Cables have to get from a robot's body to its payload top across an open 27 mm slot, unseen and protected. The two rear supports of the top should do this as well as carry it.

Each stands between a steel deck below and a steel sheet above, both 3 mm thick, with 21 mm holes on the post's axis. Snap bushings in these holes have barbs 22 mm across that stand about 4 mm into the post. In the second post a stop button's body hangs down instead, with a 20 mm nut. On the upper sheet lies the bushing's flange, 24 mm across, at the first post and a flat plastic tray at the second, so no fastener may stand proud there. Leaning on the robot's front edge pulls on each post with up to 270 N; leaning on the rear presses it with up to 220 N. Visible, indoors, wiped clean. Yearly need: 2,000.

The middle belongs to the cables, so a central bolt is out and the fasteners must go into the wall. A bore of 23 mm clears the bushings' barbs by 0.5 mm all round. With 35 mm outside, the wall is 6 mm.

Three M3 screws pass lengthwise through that wall, on a 14.5 mm radius, exactly mid-wall. Their 3.4 mm holes leave 1.3 mm of metal on each side. Countersunk heads in the upper sheet stay flush under the bushing's flange and the plastic tray. At 270 N each screw carries 90 N, or 18 MPa, and three of them keep the post from rocking.

Aluminium tube, bored and faced to 27 mm, wastes less than solid bar; the holes are drilled in a jig. Both ends are the same, so it fits either way up. Chamfers of 0.5 mm, inside and out, take the edges off where cables are pulled through. Anodised black.

The model, in FreeCAD:

```python
"""Cable post."""

import math
import FreeCAD as App
import Part
from FreeCAD import Vector

HEIGHT = 317
PLATE_T = 3
BAND_H = 22
TOP_Z = HEIGHT - PLATE_T
BAND_Z = TOP_Z - BAND_H
RING_TRAY_Z = BAND_Z - PLATE_T
DECK_TOP = 262
POST_D = 35
POST_H = RING_TRAY_Z - DECK_TOP
CABLE_POST_BORE = 23
CABLE_POST_BOLT_R = 14.5
CLEAR = {3: 3.4, 4: 4.5, 5: 5.5, 6: 6.6, 10: 11}  # ISO 273 medium


def polar(radius, bearing):
    return radius * math.sin(math.radians(bearing)), -radius * math.cos(math.radians(bearing))


CABLE_POST_BOLTS = [polar(CABLE_POST_BOLT_R, a) for a in (60, 180, 300)]

post = Part.makeCylinder(POST_D / 2, POST_H)
post = post.cut(Part.makeCylinder(CABLE_POST_BORE / 2, POST_H + 2, Vector(0, 0, -1)))
post = post.makeChamfer(0.5, [e for e in post.Edges if isinstance(e.Curve, Part.Circle)])
for x, y in CABLE_POST_BOLTS:
    post = post.cut(Part.makeCylinder(CLEAR[3] / 2, POST_H + 2, Vector(x, y, -1)))

result = post
Part.show(result)
```
